- Closes the rear of a servo motor over its encoder and carries the signal socket. Coolant spray, IP65; the encoder runs near 100 C.
- Datum: shaft axis and the joint face on the rear shield; distances count away from the motor.
- Rear shield: a spigot 95.9 across stands out 7 mm, with an O-ring of 2 mm cord; four M4 threads on a 112 circle, on the diagonals.
- Encoder: 48 across, reaching 40 mm from the joint. Its plug reaches 30 mm from the axis, toward the socket.
- Socket: size 28, facing square to the shaft, centre 28.5 mm from the joint. Flange 40 square, M3 screws 32 x 32, on a gasket 0.85 thick when squeezed; solder cups reach 11 mm behind the flange.
- A loom of 15 wires loops between plug and socket.
- The cover comes off for service, with the loom attached.
- 3,000 a year.

A thin cup with a side pad, 3,000 times a year, suits pressure die casting in A380. The cup's wall leans by 1.5 degrees. Only the mouth, the pad and the screw holes are machined.

The cup is 51 long with a 3 mm end, which leaves 8 mm beyond the encoder. Its mouth is turned to 96, with a tapered lead-in so the O-ring isn't cut. A 5 mm foot with four lugs takes the screws, and the ribs round the wall stop short of them to let a driver through.

The pad's face stands 67 mm from the axis. The solder cups then end about 57 mm out, 27 mm clear of the encoder's plug, which is the loom's room. A slide in the die forms the 35 mm square well behind the socket and leaves a boss at each corner for the blind M3 threads, so no screw opens a way inside.

CAD program (CadQuery, mm):

```python
"""Encoder cover. z = 0 is its closed end, and the joint face lies at z = 51; the socket looks toward -y."""

import math
import cadquery as cq

COVER_L = 51
LEAD_IN, SEAL_LEAD = 0.6, 1.6  # a bore that takes an O-ring opens at 20 degrees
STOCK = 0.5
DRAFT = 1.5
TAP_DRILL = {3: 2.5, 4: 3.3, 8: 6.8}
CLEAR = {3: 3.4, 4: 4.5, 8: 9}
SMALL_TAP, SMALL_DRILL = 8.5, 11  # thread and drill depth of a blind M4 hole; the M3 holes here are 1 shallower
COVER_D, COVER_WALL, COVER_END_R = 102, 3, 10
COVER_BORE, COVER_SPIGOT_L = 96, 7
FOOT_D = 116
FOOT_T = 5
LUG_D = 11
COVER_CIRCLE = 112
FIN_D, FIN_T, FIN_PITCH, FIN_END = 115, 2.8, 7.5, 8
FIN_GAP, PAD_GAP = 8, 30  # degrees kept clear on each side of a screw and of the pad, where the die needs steel
PAD_W, PAD_H = 45, 67
PAD_FROM, WELL_W, WELL_BOSS_D = 1, 35, 7  # the pad's start, and the well under the socket
SIGNAL_Z = PAD_W / 2
SOCKET_W = 40
SOCKET_HOLES = 32


def polar(radius, degrees):
    return radius * math.cos(math.radians(degrees)), radius * math.sin(math.radians(degrees))


def lean(height, degrees=DRAFT):
    return abs(height) * math.tan(math.radians(degrees))


def grid(across, along):
    return [(i * across / 2, j * along / 2) for i, j in ((1, 1), (-1, 1), (-1, -1), (1, -1))]


def pinwheel(x, y):
    return [(x, y), (-y, x), (-x, -y), (y, -x)]


COVER_SCREWS = pinwheel(*polar(COVER_CIRCLE / 2, 45))
SOCKET_SCREWS = grid(SOCKET_HOLES, SOCKET_HOLES)


def turned(points):
    """A round piece about the z axis, from half its section."""
    return cq.Workplane("XZ").polyline(points).close().revolve(360, (0, 0, 0), (0, 1, 0))


def tapped(size, thread, drilled):
    """Half the section of a blind tapped hole that goes down from z = 0."""
    core = TAP_DRILL[size] / 2
    return [(0, 0), (size / 2, 0), (size / 2, -thread), (core, -thread), (core, -drilled), (0, -drilled - lean(core, 20))]


PAD_FACE = cq.Plane(origin=(0, -PAD_H, SIGNAL_Z), xDir=(1, 0, 0), normal=(0, -1, 0))
FOOT_Z = COVER_L - FOOT_T
PAD_END = SIGNAL_Z + SOCKET_W / 2 + 0.2


def pad():
    low, high = [PAD_W / 2 + 0.5 - lean(COVER_L - z, 1) for z in (PAD_FROM, COVER_L)]
    length = PAD_H + STOCK
    # drafted for the slide
    side = (
        cq.Workplane("YZ")
        .polyline([(0, 0), (-length, 0), (-length, PAD_END - lean(STOCK, 2)), (0, PAD_END + lean(PAD_H, 2))])
        .close()
        .extrude(PAD_W, both=True)
    )
    return (
        cq.Workplane("XZ")
        .polyline([(-low, PAD_FROM), (low, PAD_FROM), (high, COVER_L), (-high, COVER_L)])
        .close()
        .extrude(length)
        .intersect(side)
    )


def fin_outline(z):
    shrink = lean(FOOT_Z - z, 0.75)
    half, tip = FIN_T / 2 + 0.3 - shrink, FIN_D / 2 - 0.2 - shrink
    root = COVER_D / 2 - COVER_WALL
    return (
        cq.Sketch()
        .polygon([(root, -half), (tip, -half), (tip, half), (root, half), (root, -half)])
        .vertices(">X")
        .fillet(0.9)
        .moved(cq.Location((0, 0, z)))
    )


def foot_outline(z):
    inset = lean(COVER_L + STOCK - z)
    return (
        cq.Sketch()
        .circle(FOOT_D / 2 + 0.2 - inset)
        .push(COVER_SCREWS)
        .circle(LUG_D / 2 - inset)
        .reset()
        .clean()
        .vertices()
        .filter(lambda v: abs(v.X) > LUG_D and abs(v.Y) > LUG_D and math.hypot(v.X, v.Y) < FOOT_D / 2 + 0.3)
        .fillet(3)
        .moved(cq.Location((0, 0, z)))
    )


def cover_room():
    """What the core forms inside the cover."""
    r, mouth = COVER_BORE / 2 - STOCK, COVER_L + STOCK
    room = turned([(0, COVER_WALL), (r - lean(mouth - COVER_WALL), COVER_WALL), (r, mouth), (0, mouth)])
    return room.faces("<Z").edges().fillet(COVER_END_R - COVER_WALL)


def well_outline(depth):
    inset = lean(depth, 2)
    return (
        cq.Sketch()
        .rect(WELL_W - 2 * inset, WELL_W - 2 * inset)
        .push(SOCKET_SCREWS)
        .circle(WELL_BOSS_D / 2 + inset, mode="s")
        .reset()
        .clean()
        .vertices()
        .fillet(2.5 - inset)
        .moved(cq.Location((0, 0, -depth)))
    )


def pad_well():
    """What the slide forms inside the pad: the room under the socket, between the bosses of its screws."""
    return (
        cq.Workplane(PAD_FACE)
        .workplane(offset=STOCK)
        .placeSketch(well_outline(0), well_outline(PAD_H / 2))
        .loft(ruled=True)
    )


def encoder_cover_casting():
    angles = [FIN_PITCH * (k + 0.5) for k in range(round(360 / FIN_PITCH))]
    angles = [a for a in angles if abs(a % 90 - 45) > FIN_GAP and abs(a - 270) > PAD_GAP]
    fin = cq.Workplane("XY").placeSketch(fin_outline(FIN_END), fin_outline(FOOT_Z)).loft(ruled=True).val()
    fins = cq.Workplane("XY").newObject([fin.rotate(cq.Vector(0, 0, 0), cq.Vector(0, 0, 1), a) for a in angles])
    body = turned([(0, 0), (COVER_D / 2 - lean(FOOT_Z), 0), (COVER_D / 2, FOOT_Z), (0, FOOT_Z)])
    body = body.faces("<Z").edges().fillet(COVER_END_R)
    foot = cq.Workplane("XY").placeSketch(foot_outline(FOOT_Z), foot_outline(COVER_L + STOCK)).loft(ruled=True)
    return pad().union(body).union(foot).union(fins).cut(cover_room()).cut(pad_well())


def cover_bore():
    r, depth = COVER_BORE / 2, COVER_SPIGOT_L + 1
    return [(r + LEAD_IN, COVER_L), (r, COVER_L - SEAL_LEAD), (r, COVER_L - depth), (r - 2, COVER_L - depth)]


joint = turned([(FOOT_D, COVER_L + 1), (FOOT_D, COVER_L), *cover_bore(), (COVER_BORE / 2 - 2, COVER_L + 1)])
screw_holes = (
    cq.Workplane("XY", origin=(0, 0, COVER_L)).pushPoints(COVER_SCREWS).circle(CLEAR[4] / 2).extrude(-FOOT_T)
)
pad_stock = cq.Workplane(PAD_FACE).rect(2 * PAD_W, 2 * PAD_W).extrude(1)
tapped_hole = turned(tapped(3, SMALL_TAP - 1, SMALL_DRILL - 1)).val()
socket_holes = cq.Workplane(PAD_FACE).pushPoints(SOCKET_SCREWS).eachpoint(lambda loc: tapped_hole.moved(loc), True)

cover = encoder_cover_casting().cut(joint).cut(screw_holes).cut(pad_stock).cut(socket_holes)

result = cover
```
